This block joins a model car's left front wheel to its kingpin. Origin: pin axis at wheel-axle height; x forward, y outboard, z up, in mm.

- PTFE bush on the pin, pressed in: 4.52 outside, 5 long, its head resting at z 2.5.
- Stub axle at x -4, z 0: M2 stud 5.5 long, first 1.5 unthreaded, shoulder at y 3.3.
- Servo link's ball: M2 screw at (7, -0.5), ball seated at z 3.2, above the block. Up to 14 N.
- Cross link's ball: M2 screw at (12.5, 5), seated at z -0.6, below.
- Tyre: 23 across, centred on x -4, from y 3.5 outward.
- Fixed plate: z -6 to -4.5. Its rear edge runs through (-8, -11.5) and (0, 6.8).

The plate must stop the block when the wheel's front has swung 27.5 degrees outboard, even after the block has slid up 1.4. Quantity: 1,000 yearly.

The bush sets the body: 5 mm high, with a 4.5 mm bore for a light press and about 1 mm of wall round it. A tail reaches 6.3 mm back for the stub axle's M2 thread. That thread passes 0.75 mm from the bore. Its mouth is opened to 2.2 mm for 1.5 mm, so the stud's plain part goes in and the shoulder seats.

The two balls sit on opposite sides of one arm, 2.4 mm thick. A 0.7 mm boss on top and another underneath bring the seats to height and let the links swing clear.

For the stop I hang a 2.6 mm peg under the tail, at (-4.8, 1.3). It meets the plate's edge at 27.5 degrees. At 4 mm long it still overlaps the plate by 0.6 mm at full bump.

It is milled from 6061 aluminium and anodised.

The part in FreeCAD (millimetres):

```python
"""Left block. Here z = 0 is the body's underside, 2.5 mm below the wheel axle: take 2.5 off for the brief's z."""

from math import hypot
import FreeCAD as App
import Part
from FreeCAD import Vector

M2 = 2
M2_CLEAR = 2.2
TRAIL = 4
BLOCK_H, BLOCK_R, BLOCK_TAIL, BLOCK_BORE = 5, 3.3, 6.3, 4.5
ARM_T, ARM_R, ARM_BOSS, ARM_BOSS_R, DRAG_HOLE, TRACK_HOLE = 2.4, 2.1, 0.7, 1.7, (7, -0.5), (12.5, 5)  # holes from the kingpin, forward and outward
STOP_AT = (-4.8, 1.3)
STOP_D = 2.6
STOP_H = 4
STUB_RUNOUT = 1.5
side = 1

drag, track = [(x, side * y) for x, y in (DRAG_HOLE, TRACK_HOLE)]
arm_z = BLOCK_H - ARM_T


def upright_edges(shape):
    return [e for e in shape.Edges if abs(e.tangentAt(e.FirstParameter).z) > 0.999]


def arm_link(start, end):
    a, b = Vector(*start, arm_z), Vector(*end, arm_z)
    along = (b - a).normalize() * ARM_R
    across = Vector(-along.y, along.x, 0)
    outline = [
        Part.LineSegment(a - across, b - across),
        Part.Arc(b - across, b + along, b + across),
        Part.LineSegment(b + across, a + across),
        Part.Arc(a + across, a - along, a - across),
    ]
    wire = Part.Wire([g.toShape() for g in outline])
    return Part.Face(wire).extrude(Vector(0, 0, ARM_T))


boss = Part.makeBox(BLOCK_TAIL, 2 * BLOCK_R, BLOCK_H, Vector(-BLOCK_TAIL, -BLOCK_R, 0))
boss = boss.makeFillet(1, [e for e in upright_edges(boss) if e.CenterOfMass.x < -BLOCK_TAIL / 2])
boss = boss.fuse(Part.makeCylinder(BLOCK_R, BLOCK_H)).removeSplitter()

arm = Part.makeCylinder(BLOCK_R, ARM_T, Vector(0, 0, arm_z))
arm = arm.multiFuse([arm_link((0, 0), drag), arm_link(drag, track)]).removeSplitter()
corners = [
    e
    for e in upright_edges(arm)
    if e.CenterOfMass.x > 1
    and abs(hypot(e.CenterOfMass.x, e.CenterOfMass.y) - BLOCK_R) < 0.01
]
elbow_at = Vector(drag[0] - 1, drag[1] + side * ARM_R, BLOCK_H - ARM_T / 2)
elbow = min(upright_edges(arm), key=lambda e: e.CenterOfMass.distanceToPoint(elbow_at))
arm = arm.makeFillet(2, [*corners, elbow])

track_boss = Part.makeCylinder(ARM_BOSS_R, ARM_BOSS, Vector(*track, arm_z - ARM_BOSS))
drag_boss = Part.makeCylinder(ARM_BOSS_R, ARM_BOSS, Vector(*drag, BLOCK_H))
stop = Part.makeCylinder(STOP_D / 2, STOP_H, Vector(STOP_AT[0], side * STOP_AT[1], -STOP_H))

block = boss.fuse(arm).removeSplitter()
block = block.multiFuse([track_boss, drag_boss, stop]).removeSplitter()
block = block.cut(Part.makeCylinder(BLOCK_BORE / 2, BLOCK_H))
for x, y in (drag, track):
    block = block.cut(
        Part.makeCylinder(M2 / 2, ARM_T + 2 * ARM_BOSS, Vector(x, y, arm_z - ARM_BOSS))
    )

stub_at = Vector(-TRAIL, side * BLOCK_R, BLOCK_H / 2)
inward = Vector(0, -side, 0)
block = block.cut(Part.makeCylinder(M2 / 2, 2 * BLOCK_R, stub_at, inward))
block = block.cut(Part.makeCylinder(M2_CLEAR / 2, STUB_RUNOUT, stub_at, inward))

result = block.removeSplitter()
Part.show(result)
```
